Mains, output, signals and cooling air all enter a rack power supply through this panel. Datum: x from the centreline, z from the case's underside, mm.

- Fits between walls 426.8 apart, floor top z 3 and cover z 174.5. The walls' flanges, 391.8 apart, start 7 inside its outer face.
- M4 screws: through the walls 26 inside that face, z 28.5, 88.5, 148.5; through the floor 15 inside, x ±70.
- Fans, 120 square, holes 105 square: (-25,74), (105,74).
- Breaker (-155,128), handle opening 48 × 28, M3 screws 38.1 × 52.4.
- Terminal block 21 × 51 at (-183,49); M3 threads for it and its cover at x -183 and -159, z 16 and 82.
- Cord bracket, M4 threads: (-131,21), (-131,77); 150 N pull.
- UHF socket (187,85), holes 18.3 square.
- D-subs: 37-way (130,150), 9-way (15,150).
- Earth: M6 (-105,110); M4 (-100,34), (187,38).
- 300 a year.

Nearly every position is given, so the work lies in keeping a sheet full of holes stiff and well earthed. I laser-cut 2.5 mm 5052 aluminium and fold all four edges inward.

The side flanges are 40 mm deep and carry three pressed-in M4 nuts each. The panel is 426.2 mm wide, 0.3 mm clear of each wall for coating and bend scatter. Beyond the first 6 mm the side flanges are cut back at top and bottom to pass the walls' flanges.

The top and bottom lips are 24 mm deep and 383.8 mm long, so they fit between those same flanges. The lower lip lies on the floor and takes its two screws. It also stiffens the strip below the fans, which is only 14 mm high.

Fan openings are 114 mm across, which leaves a 3 mm rim under each frame. The finish is a conductive passivation, not paint, so that sockets and earth studs make contact wherever they touch.

CAD program (build123d, mm):

```python
"""Rear panel."""

from build123d import *

HEIGHT = 177
CASE_W = 431.8
DEPTH = 584
FLOOR_T = 3
WALL_T = 2.5
WALL_H = HEIGHT - FLOOR_T - WALL_T
MID_Z = FLOOR_T + WALL_H / 2
WALL_FLANGE = 20
RECESS = 6
PANEL_PLAY = 0.3  # at each wall, for two coats and a bend's scatter
PANEL_W, PANEL_H, PANEL_FLANGE = CASE_W - 2 * (WALL_T + PANEL_PLAY), WALL_H - 0.5, 40
SIDE_SCREW_Y, SIDE_SCREW_PITCH = 32, 60
LIP_W = 24
LIP_HOLE = 15
LIP_SPAN = 140
CLEAR = {3: 3.4, 4: 4.5, 5: 5.5, 6: 6.6}
CLINCH_HOLE = {3: 4.2, 4: 5.4}
MAINS_X = -155
BLOCK_AT = (-183, 49)
BLOCK_SIZE = (22, 52)
BLOCK_SPAN = 66
HOOD_AT = (-159, BLOCK_AT[1])
HOOD_W = 90
HOOD_SPAN = 66
BRACKET_HOLES = [(-17, -28), (-17, 28)]
BRACKET_AT = (HOOD_AT[0] + HOOD_W / 2, HOOD_AT[1])
BREAKER_AT = (MAINS_X, 128)
BREAKER_SCREWS = (38.1, 52.4)
FAN_XS = (-25, 105)
FAN_Z = 74
FAN_W = 120
FAN_SPAN = 105
SOCKET_AT = (187, 85)
SOCKET_SPAN = 18.3
USER_AT = (130, 150)
USER_SPAN = 63.5
HOST_AT = (15, 150)
HOST_SPAN = 25
PORTS = ((USER_AT, USER_SPAN), (HOST_AT, HOST_SPAN))
EARTH_AT = (-105, 110)
REAR_BOND = (-100, 34)
RETURN_AT = (SOCKET_AT[0], 38)


def grid(dx, dy, nx=2, ny=2, at=(0, 0)):
    return [(at[0] + (i - (nx - 1) / 2) * dx, at[1] + (j - (ny - 1) / 2) * dy) for j in range(ny) for i in range(nx)]


def shift(points, dx, dy):
    return [(x + dx, y + dy) for x, y in points]


SIDE_SCREW_ZS = [HEIGHT / 2 + i * SIDE_SCREW_PITCH for i in (-1, 0, 1)]
FANS = [(x, FAN_Z) for x in FAN_XS]
FAN_SCREWS = [p for at in FANS for p in grid(FAN_SPAN, FAN_SPAN, at=at)]
BLOCK_SCREWS, HOOD_SCREWS, BRACKET_SCREWS = grid(0, BLOCK_SPAN, 1, 2, BLOCK_AT), grid(0, HOOD_SPAN, 1, 2, HOOD_AT), shift(BRACKET_HOLES, *BRACKET_AT)
SOCKET_SCREWS = grid(SOCKET_SPAN, SOCKET_SPAN, at=SOCKET_AT)
LIP_SCREWS = grid(LIP_SPAN, 0, 2, 1, (0, DEPTH - RECESS - LIP_HOLE))
ON = (Align.CENTER, Align.CENTER, Align.MIN)


def bent(t, length, *corners):
    """A sheet along y, folded at the corners (x, z) of its middle line with an inside radius of t."""
    with BuildPart() as sheet:
        with BuildSketch(Plane.XZ):
            with BuildLine():
                FilletPolyline(*corners, radius=1.5 * t)
            trace(line_width=t)
        extrude(amount=length / 2, both=True)
    return sheet.part


def channel(t, length, width, leg):
    x = (width - t) / 2
    return bent(t, length, (-x, leg), (-x, t / 2), (x, t / 2), (x, leg))


def end_panel():
    """Front or rear: its face on z = 0, y the height, and a flange with clinch nuts at each wall."""
    with BuildPart() as panel:
        with Locations((0, MID_Z)):
            add(channel(WALL_T, PANEL_H, PANEL_W, PANEL_FLANGE))
        with Locations([(x, y, 2 * WALL_T + 1) for x, y in grid(0, PANEL_H, 1, 2, (0, MID_Z))]):
            Box(CASE_W, 5 * WALL_T, PANEL_FLANGE, align=ON, mode=Mode.SUBTRACT)
        with Locations([Pos(0, z, SIDE_SCREW_Y - RECESS) * Rot(Y=90) for z in SIDE_SCREW_ZS]):
            Hole(CLINCH_HOLE[4] / 2)
    return panel.part


lip_l = CASE_W - 2 * WALL_FLANGE - 8
with BuildPart() as panel:
    add(end_panel())
    with BuildSketch():
        with Locations(grid(0, PANEL_H, 1, 2, (0, MID_Z))):  # bend reliefs
            RectangleRounded(lip_l + 2 * WALL_T, 6 * WALL_T, 1)
    extrude(amount=WALL_T, mode=Mode.SUBTRACT)
    with Locations((0, FLOOR_T + PANEL_H / 2)):  # the lower lip lies on the floor
        add(channel(WALL_T, lip_l, PANEL_H, LIP_W), rotation=(0, 0, 90))
    with Locations([Pos(x, FLOOR_T, LIP_HOLE) * Rot(X=90) for x, _ in LIP_SCREWS]):
        Hole(CLINCH_HOLE[4] / 2, WALL_T)
    with BuildSketch():
        for d, places in (
            (FAN_W - 6, FANS),
            (15, [SOCKET_AT]),
            (CLEAR[6], [EARTH_AT]),
            (CLEAR[5], FAN_SCREWS),
            (CLINCH_HOLE[4], BRACKET_SCREWS),
            (4, [REAR_BOND, RETURN_AT]),
            (CLEAR[3], SOCKET_SCREWS + grid(*BREAKER_SCREWS, at=BREAKER_AT)),
            (CLINCH_HOLE[3], BLOCK_SCREWS + HOOD_SCREWS),
        ):
            with Locations(places):
                Circle(d / 2)
        for at, size in ((BLOCK_AT, BLOCK_SIZE), (BREAKER_AT, (48, 28))):
            with Locations(at):
                RectangleRounded(*size, 1)
        for at, span in PORTS:  # D-sub cut-outs
            with Locations(at):
                RectangleRounded(span - 4.5, 11.4, 1)
                SlotCenterToCenter(span, 3.2)
    extrude(amount=WALL_T, mode=Mode.SUBTRACT)

result = panel.part
```
